- The stiff base inside an upholstered gym seat.
- Datum: the seat's middle, forward positive. The finished cushion is about 386 mm long and 362 mm wide, narrower at the back.
- Below: two steel plates, 60 mm long and 150 mm wide, centred at −100 and +100 mm. M6 screws come up through them at 60 mm to either side and reach 11 mm above the plates.
- Above and round the edge: foam, then a 1 mm cover. The edge needs 13 mm of foam. The cover is pulled round and fastened to the underside, again and again if it is ever renewed.
- Load: a 1,335 N user, sometimes sitting to one side.
- 20,000 a year, with sweat and damp.

Plywood suits this best: it is stiff for its price, takes staples anywhere and can be routed to any outline. A steel pan would need its own press tool and some other way to hold the cover.

The outline follows the finished cushion, 14 mm inside it all round. That leaves the 13 mm of foam and the cover, and gives a board of about 358 × 334 mm.

Twelve millimetres is enough thickness. If half the user's load sits 50 mm outside the plates' edge, the moment is 33 N m. Across the board's length that is only about 4 MPa. The thickness also takes 10 mm staples without their points coming through, and T-nuts with 9 mm barrels.

The four 7.5 mm holes are for those T-nuts, set from above so that the screws pull them tighter into the wood. Outline and holes are routed in one setting.

The part in FreeCAD (millimetres):

```python
"""Seat board."""

from math import sin, tan

import FreeCAD as App
import Part
from FreeCAD import Vector

SIDES = (-1, 1)  # the user's right and left
BOARD = 12
SCREW_ROW = 60
SEAT = ([(-206, 0, 450), (-170, 150, 25), (20, 182, 900), (188, 180, 25), (194, 0, 1500)], (-100, 100))


def rounded(corners):
    """A closed line through corners (x, y, radius)."""
    points = [Vector(x, y, 0) for x, y, _ in corners]
    runs = []
    for k, (point, (*_, radius)) in enumerate(zip(points, corners)):
        back, on = ((points[(k + step) % len(points)] - point).normalize() for step in SIDES)
        half_angle = back.getAngle(on) / 2
        reach = radius / tan(half_angle)
        middle = point + (back + on).normalize() * (radius / sin(half_angle) - radius)
        runs.append((point + back * reach, middle, point + on * reach))
    edges = []
    for k, (start, middle, end) in enumerate(runs):
        edges.append(Part.LineSegment(runs[k - 1][2], start).toShape())
        edges.append(Part.Arc(start, middle, end).toShape())
    return Part.Wire(edges)


def mirrored(half):
    """The outline whose half is given, from the X axis round to the X axis."""
    return rounded([*half, *((x, -y, r) for x, y, r in half[-2:0:-1])])


def screw_spots(cushion):
    return [(x, side * SCREW_ROW) for x in cushion[1] for side in SIDES]


cushion = SEAT

outline = Part.Face(mirrored(cushion[0])).makeOffset2D(-(BOARD + 2))
board = outline.extrude(Vector(0, 0, BOARD))
holes = [Part.makeCylinder(7.5 / 2, BOARD, Vector(x, y, 0)) for x, y in screw_spots(cushion)]

result = board.cut(holes)
Part.show(result)
```
